A testing machine's motor and belt hang inside its base, which is open below. This part closes the opening and lets cooling air in.

- Datum: the middle of the base, x to the right, y to the rear.
- Room: side walls at x = ±273 mm, front and rear walls at y = ±198 mm.
- It lies under four corner plates, each with an M4 thread at x = ±212, y = ±135. The plates are welded in, so the threads scatter by some tenths of a millimetre.
- Levelling feet pass at (±251, -160) and (±237, 174). Their locknuts, 18 mm across flats, sit against the corner plates.
- The motor's axis is at (44, 30), and its lower end is 47 mm above the part. It needs at least 4,000 mm2 of air opening.
- Fingers must not reach the belt.
- It carries only itself, and goes on before the levelling feet.
- 200 a year.

This is a cover that carries nothing, so a flat blank of 1.5 mm DC01 is enough, laser-cut with no folds.

It measures 544 x 392 mm, which leaves 1 mm to each side wall and 2 mm at front and rear. A 52 mm square is cut from each corner. The locknuts can then seat on the corner plates instead of on the thin sheet. The plates above close these notches.

The four screw holes are 5 mm for M4, to take up the scatter of the welded plates.

Nine slots of 100 x 5 mm lie under the motor, centred at (45, 30). Together they open about 4,450 mm2. At 5 mm wide they keep fingers out, and at a pitch of 14 mm they leave webs of 9 mm between them.

CAD program (CadQuery, mm):

```python
"""Base floor."""

import cadquery as cq

SIDES = (-1, 1)
COARSE = {4: 5, 5: 6}  # holes that take up the scatter of folds and welds
SHEET = 1.5
BASE_W = 550
BASE_D = 400
SKIN = 2
FRAME_X = BASE_W / 2 - SKIN
FRAME_Y = BASE_D / 2 - 2 * SKIN
FLOOR_SCREW_IN = 61
FLOOR_NOTCH, FLOOR_VENT_X, FLOOR_VENT_L, FLOOR_VENTS, VENT_W, VENT_PITCH = 52, 45, 100, 9, 5, 14  # air for the motor
FLOOR_SCREWS = [(s * (FRAME_X - FLOOR_SCREW_IN), e * (FRAME_Y - FLOOR_SCREW_IN)) for s in SIDES for e in SIDES]
COLUMN_Y = -30
SCREW_Y = 60
AXIS_Y = COLUMN_Y + SCREW_Y

x, y, notch = FRAME_X - 1, FRAME_Y, FLOOR_NOTCH
inner_corners = cq.selectors.BoxSelector(
    (-(x - notch) - 1, -(y - notch) - 1, -1),
    (x - notch + 1, y - notch + 1, SHEET + 1),
)
floor = (
    cq.Workplane("XY")
    .rect(2 * x, 2 * (y - notch))
    .extrude(SHEET)
    .union(cq.Workplane("XY").rect(2 * (x - notch), 2 * y).extrude(SHEET))
    .edges("|Z")
    .edges(inner_corners)
    .fillet(3)
)
vents = (
    cq.Workplane("XY")
    .center(FLOOR_VENT_X, AXIS_Y)
    .rarray(VENT_PITCH, 1, FLOOR_VENTS, 1)
    .slot2D(FLOOR_VENT_L, VENT_W, 90)
    .extrude(SHEET)
)
screw_holes = cq.Workplane("XY").pushPoints(FLOOR_SCREWS).circle(COARSE[4] / 2).extrude(SHEET)

result = floor.cut(vents).cut(screw_holes)
```
